- One blade of a scorpion robot's claw; two are stacked in each claw, left and right. Visitors turn it by hand and it stays put by friction.
- Datum: the pivot, an M3 screw; x points along the blade, y outward.
- A fixed M3 stop screw stands 8 mm from the pivot, 27° outward from straight ahead.
- Swing: 34° inward and 13° outward from straight ahead, ended by that screw.
- Round spacers of 6 mm diameter bear on the faces at both screws.
- A hand may push with 20 N at the tip against the stop.
- The robot may be lifted by the claw, at 17 N.
- Children handle it, so it needs a blunt tip.
- 800 a year.

The stop is the detail to solve, because the stop screw passes straight through the blade. I cut an arc slot round the pivot at 8 mm radius, 3.2 mm wide. Seen from the blade, the screw moves from 14° to 61°, which is the 47° of swing, and the ends of the slot are the stops. No further part is needed.

A push of 20 N about 55 mm out puts 20 x 55 / 8 = 138 N on the screw. On 3 mm of screw and 2 mm of plate that is 23 MPa of bearing pressure, so 2 mm 5052 aluminium is ample for the stop.

The blade is about 60 mm long and 30 wide, with a hooked outline. The corners at its tip have 4 mm radii, and the laser-cut edges are tumbled. Rows of 3.2 mm holes lighten it. As a flat plate it can be turned over, so one shape serves both claws.

The model, in FreeCAD:

```python
"""Jaw."""

import math

import FreeCAD as App
import Part
from FreeCAD import Vector

T = 2
HOLE = 3.2  # clearance for M3
ARM_SPLAY = 27
JAW_TURN = (-34, 13)  # outward from straight ahead
STOP_R = 8
JAW_ROW = 7
JAW_OUTLINE = [(-4, -4.5, 4), (40, -4.5, 6), (45, 7, 10), (54, 11, 4), (52, 20, 4), (37, 17, 10), (25, 26, 6), (9, 22.5, 6), (-7, 6, 4)]
JAW_ROWS, JAW_TIP_HOLE = ((0, 15, 25, 35), (20, 30, 40), (15, 25, 35)), (48, 14.5)


def rounded(corners):
    """An outline through (x, y, radius), listed anticlockwise."""
    points = [Vector(x, y, -T / 2) for x, y, _ in corners]
    arcs = []
    for i, (_, _, radius) in enumerate(corners):
        corner = points[i]
        back = (points[i - 1] - corner).normalize()
        ahead = (points[(i + 1) % len(points)] - corner).normalize()
        inward = (back + ahead).normalize()
        half = back.getAngle(ahead) / 2
        setback = radius / math.tan(half)
        middle = corner + inward * (radius / math.sin(half) - radius)
        arcs.append((corner + back * setback, middle, corner + ahead * setback))
    edges = []
    for i, arc in enumerate(arcs):
        edges.append(Part.LineSegment(arcs[i - 1][2], arc[0]).toShape())
        edges.append(Part.Arc(*arc).toShape())
    return Part.Face(Part.Wire(edges))


def polar(radius, angle):
    a = math.radians(angle)
    return Vector(radius * math.cos(a), radius * math.sin(a), -T / 2)


def slot_arc(radius, start, end, width):
    """A round-ended slot along an arc about the origin."""
    inner, outer = radius - width / 2, radius + width / 2
    middle = (start + end) / 2
    along_start = Vector(-math.sin(math.radians(start)), math.cos(math.radians(start)), 0)
    along_end = Vector(-math.sin(math.radians(end)), math.cos(math.radians(end)), 0)
    start_tip = polar(radius, start) - along_start * (width / 2)
    end_tip = polar(radius, end) + along_end * (width / 2)
    edges = [
        Part.Arc(polar(outer, start), polar(outer, middle), polar(outer, end)).toShape(),
        Part.Arc(polar(outer, end), end_tip, polar(inner, end)).toShape(),
        Part.Arc(polar(inner, end), polar(inner, middle), polar(inner, start)).toShape(),
        Part.Arc(polar(inner, start), start_tip, polar(outer, start)).toShape(),
    ]
    return Part.Face(Part.Wire(edges))


jaw = rounded(JAW_OUTLINE).extrude(Vector(0, 0, T))
centres = [(x, row * JAW_ROW) for row, holes in enumerate(JAW_ROWS) for x in holes]
centres.append(JAW_TIP_HOLE)
for x, y in centres:
    jaw = jaw.cut(Part.makeCylinder(HOLE / 2, T, Vector(x, y, -T / 2)))
stop_slot = slot_arc(STOP_R, ARM_SPLAY - JAW_TURN[1], ARM_SPLAY - JAW_TURN[0], HOLE)
jaw = jaw.cut(stop_slot.extrude(Vector(0, 0, T)))  # the stop screw ends the jaw's swing

result = jaw
Part.show(result)
```
